Please design the pin that carries a solenoid's push to a valve spool. Take the armature's front face as zero and the direction of the spool as plus, with the current off (mm).

- Armature: a blind seat, 4.00 across to -5.5, then 3.8 to a flat floor at -6. The pin stays fixed in it.
- Shim: 4.2 bore, loose on the pin in front of the armature.
- Pole piece: a 5 mm hole from 3.3 to 26.1.
- Spool: a flat end at 27.1 with a 2.5 mm hole in its middle.

The armature moves 3.2 until the shim meets the pole. The pin's length then sets where the spool stops, and one port edge is open by only 1.0 there. The pin bridges the magnetic gap and should carry little flux across it.

It pushes against 56 N of spring and up to 32 N of flow force, 2,000 times an hour, in mineral oil at 60 °C. We need 20,000 a year.

The length follows from the two ends: 27.1 mm to the spool plus 6 mm to the floor of the seat makes 33.1 mm. It is ground, because any error shifts the spool's end position, where a port edge has only 1.0 mm of opening.

The pin is cut from hard-drawn 304 rod. Carbon steel would lead flux past the working gap; 304 carries far less.

Ground to 4.02 mm, it presses 0.02 mm tight into the armature. The push goes into the flat floor, so the press fit only has to keep the pin from slipping out. In the pole's hole it has 0.49 mm of room all round and does not rub.

Both ends taper to 3.5 mm over 1 mm. The taper leads the pin into its seat and clears the narrower last 0.5 mm. At the spool, the tip bears on a ring of π/4 x (3.5² - 2.5²) = 4.7 mm², so 88 N gives 19 MPa. With both ends alike, it can be pressed in either way round.

The model, in OpenSCAD:

```openscad
// Push pin. z = 0 is the tip at the spool and z rises toward the armature,
// whose front face (the brief's zero) lies at z = 27.1.

$fn = 96;

STROKE = 3.2;
STUB_L = 5;
WASHER_T = 1;
NOSE_L = 7.8;
POLE_L = 20;
SHIM_T = 0.1;
ARMATURE_AT = POLE_L + STROKE + SHIM_T;
PIN_D = 4;
PIN_TIGHT = 0.02;
PIN_SEAT = 6;
PIN_TIP_D = 3.5;
PIN_LEAD = 1;
PIN_TIP_X = NOSE_L + WASHER_T - STUB_L;
PIN_L = PIN_TIP_X + ARMATURE_AT + PIN_SEAT;

// Half section of a round piece about z, from [diameter, z] corners.
module section(points) {
    polygon([for (p = points) [p[0] / 2, p[1]]]);
}

module pin() {
    rotate_extrude()
        section([
            [0, 0],
            [PIN_TIP_D, 0],
            [PIN_D + PIN_TIGHT, PIN_LEAD],
            [PIN_D + PIN_TIGHT, PIN_L - PIN_LEAD],
            [PIN_TIP_D, PIN_L],
            [0, PIN_L]
        ]);
}

pin();
```
